This is the shelf for a drone's flight controller and radio receiver, about 0.3 kg together. It sits in a sealed bay above a power board that carries up to 51.8 V nominal.

Datum: the bay's centre, x right and y forward. The shelf rests on six posts with M3 inserts, at (0, ±74) and (±74, ±26.9). Bare terminals on the board end 16 mm below the posts' tops. Three fuses, each beside its plug, must be reached from above with the shelf in place. Each pair takes about 42 x 20 mm, its long side across the radius, centred 44 mm from the centre: one ahead, one behind, one to the left. Clamps stand 83 mm from the centre on the four diagonals. Buyers fit different controllers and will drill their own holes. 3,000 a year.

The shelf lies over live terminals, so a dropped screw or a drilled edge mustn't make it a conductor. That rules out aluminium and carbon sheet. Phenolic laminate insulates, doesn't screen the receiver's aerial, and can be drilled by the buyer.

It is a flat piece, so I rout it from 2 mm sheet; a mould would buy nothing here. The outline is an octagon 160 mm across flats, which covers all six posts and stays 3 mm off the clamps on the diagonals. The corners are rounded to 6 mm.

Each fuse and its plug get a window of 48 x 26 mm, 3 mm larger all round than the pair. The windows' corners are 4 mm, which a router cutter can follow. The six screw holes are 3.4 mm for M3. The rest is left plain for the controller.

The part in CadQuery (millimetres):

```python
"""Electronics plate. Carries the flight controller; fuses and small plugs are reached through its windows."""

import math
import cadquery as cq

M3_CLEAR = 3.4
CORNERS = [(1, 1), (-1, 1), (-1, -1), (1, -1)]
WELL, CHANNEL = 72, 34  # half widths of the central well and of an arm's channel
WELL_SIDE, WELL_CORNER = (WELL + CHANNEL) / math.sqrt(2), (WELL - CHANNEL) / math.sqrt(2)
PLATE_SCREWS = [(0, WELL_SIDE - 1), (0, 1 - WELL_SIDE), *((s * (WELL_SIDE - 1), t * WELL_CORNER) for s, t in CORNERS)]
PLATE_HALF, PLATE_T, PLATE_CORNER, PLATE_WINDOW = 80, 2, 6, (48, 26, 4)
OUTLET_ANGLES, OUTLET_R = (90, 270, 180), 44  # two pump outlets and the controller's, each beside its fuse


def both_sides(half):
    """A whole outline from its right half, which runs from the rear to the front."""
    return [*half, *((-x, y) for x, y in reversed(half))]


def octagon(half):
    side = half * math.tan(math.pi / 8)
    return both_sides([(side, -half), (half, -side), (half, side), (side, half)])


plate = (
    cq.Workplane("XY")
    .polyline(octagon(PLATE_HALF))
    .close()
    .extrude(PLATE_T)
    .edges("|Z")
    .fillet(PLATE_CORNER)
    .faces(">Z")
    .workplane(origin=(0, 0, 0))
    .pushPoints(PLATE_SCREWS)
    .hole(M3_CLEAR)
)

length, width, corner = PLATE_WINDOW
window = (
    cq.Workplane("XY")
    .box(width, length, PLATE_T, centered=(True, True, False))
    .edges("|Z")
    .fillet(corner)
    .translate((OUTLET_R, 0, 0))
)
for angle in OUTLET_ANGLES:
    plate = plate.cut(window.rotate((0, 0, 0), (0, 0, 1), angle))

result = plate
```
